- The upright wall of a low skirt round the front of a driverless truck. It hides drive and cables.
- Datum: the truck's middle, the floor, and the joint between front cover and side plates; "ahead" is away from the forks.
- It stands on a steel ledge 110 mm high and carries a plate whose underside is at 225 mm.
- Inside: a deck reaches 195 mm ahead and 412 mm to each side, its corners cut by 55 mm.
- Outside limits: 245 mm ahead, 529 mm to each side, 50 mm behind the datum.
- It must close against the side plates, 420 mm from the middle.
- A scanner pokes through its front. The case is 80 mm wide and 46 high, centred 184 mm up. Under it hangs a head 60 mm across, its axis 229 mm ahead, down to 121 mm.
- Someone may stand on the top plate: 1 kN. Made 300 times a year.

One strip that wraps round three sides needs no corner welds. I laser-cut it from 4 mm S235 and give it six bends: a 45 degree pair at each front corner, and a return at each rear end that stops 1 mm from the side plate. It is 115 mm high, the gap between ledge and top plate. The front lies 213 mm ahead and the sides 497 mm out, clear of the deck.

The scanner's window is cut with the outline. Its upper part, 82 x 48 mm, clears the case by 1 mm all round. The head's axis is 16 mm ahead of the wall, so the wall cuts it where it is 51 mm wide; a 54 mm slot lets it through and ends 1 mm under it.

A strip of 17 mm remains over the window. A foot there, 1 kN on an 82 mm span, gives 106 MPa even without help from the top plate.

The model, in CadQuery:

```python
"""Skirt wall. Z = 0 is its foot on the ledge, 110 mm above the floor; ahead is -X, and the truck's right is +Y."""

import math
import cadquery as cq


def mirrored(points):
    """An outline on one side, continued on the other."""
    return [*points, *[(x, -y) for x, y in reversed(points)]]


BODY_HALF = 420
COVER_FOOT = 230
SKIRT_FRONT, SKIRT_HALF, SKIRT_END, SKIRT_CORNER, SKIRT_T = -213, 497, 30, 116, 4
LEDGE_Z = 105
LEDGE_T = 5
LEDGE_TOP, SKIRT_TOP = LEDGE_Z + LEDGE_T, COVER_FOOT - 1
NOSE_SCREW_Z = 184
NOSE_BODY, NOSE_HEAD = (80, 46), (60, 40)  # the scanner's case and optics: across, high
HEIGHT = SKIRT_TOP - SKIRT_T - LEDGE_TOP


def skirt_path(out):
    """The skirt's outline, moved outward; it runs anticlockwise from the right rear end."""
    corner = SKIRT_CORNER + out * (2 - math.sqrt(2))
    front, half = SKIRT_FRONT - out, SKIRT_HALF + out
    return mirrored([(SKIRT_END, half), (front + corner, half), (front, half - corner)])


wall = (
    cq.Workplane("XY")
    .polyline(skirt_path(0))
    .close()
    .extrude(HEIGHT)
    .edges("|Z")
    .fillet(2 * SKIRT_T)
    .faces("|Z")
    .shell(-SKIRT_T)
)

# the open rear, between the two folded ends
rear = cq.Workplane("XY", origin=(SKIRT_END, 0, 0)).box(
    4 * SKIRT_T, 2 * (BODY_HALF + 1), HEIGHT, centered=(True, True, False)
)

# the nose scanner's window
head_drop = NOSE_BODY[1] / 2 + NOSE_HEAD[1] + 1
window = (
    cq.Workplane("YZ", origin=(SKIRT_FRONT, 0, NOSE_SCREW_Z - LEDGE_TOP))
    .rect(NOSE_BODY[0] + 2, NOSE_BODY[1] + 2)
    .extrude(SKIRT_T)
    .union(
        cq.Workplane("YZ", origin=(SKIRT_FRONT, 0, NOSE_SCREW_Z - LEDGE_TOP))
        .center(0, -head_drop / 2)
        .rect(NOSE_HEAD[0] - 6, head_drop)
        .extrude(SKIRT_T)
    )
)

result = wall.cut(rear).cut(window)
```
